Each landing leg of a drone is held by three M5 screws from below, through 5.5 mm holes in a 2 mm floor plate of hard 7075-T6, and this part gives them their threads on the plate's upper face, where no spanner reaches once the bay is shut. From the point where the leg's axis meets the floor plate, with x outward, the screws stand at (-6, 22), (-6, -22) and (-30, 0) mm. A hard sideways touchdown pulls one screw with some 550 N, an arm clamp bridges the part with 2.3 mm of headroom, and 4,800 are needed a year.

Threads in 2 mm sheet are too short for M5, and press nuts do not bite well into 7075-T6. A separate plate of soft 5052-H32 takes them. At 2 mm thick it passes under the clamp with 0.3 mm to spare.

One plate for all three nuts cannot turn when a screw is tightened, so a leg's socket can be unscrewed with one key from below. It also spreads the pull over the floor plate.

The outline is the triangle of the three screws, grown by 7.5 mm with round corners: about 39 x 59 mm. That leaves 4.3 mm of metal round each 6.4 mm nut hole. The shape is flat, with no bends, so one stroke of a compound die blanks and pierces it. It is tumbled and anodised with the nut holes left bare.

The model, in CadQuery:

```python
"""Nut plate. Bonded on the lower plate over a leg socket, and bridged by the clamp saddle."""

import cadquery as cq

FLANGE_BOLTS = ((-6, 22), (-6, -22), (-30, 0))
NUT_PLATE_T, NUT_PLATE_EDGE = 2, 7.5  # soft aluminium takes the press nuts, which the hard 7075-T6 floor does not take well, and spreads their load
CLINCH_HOLE = 6.4

plate = (
    cq.Workplane("XY")
    .polyline(FLANGE_BOLTS[::-1])
    .close()
    .offset2D(NUT_PLATE_EDGE)
    .extrude(NUT_PLATE_T)
    .faces(">Z")
    .workplane(origin=(0, 0, 0))
    .pushPoints(FLANGE_BOLTS)
    .hole(CLINCH_HOLE)
)

result = plate
```
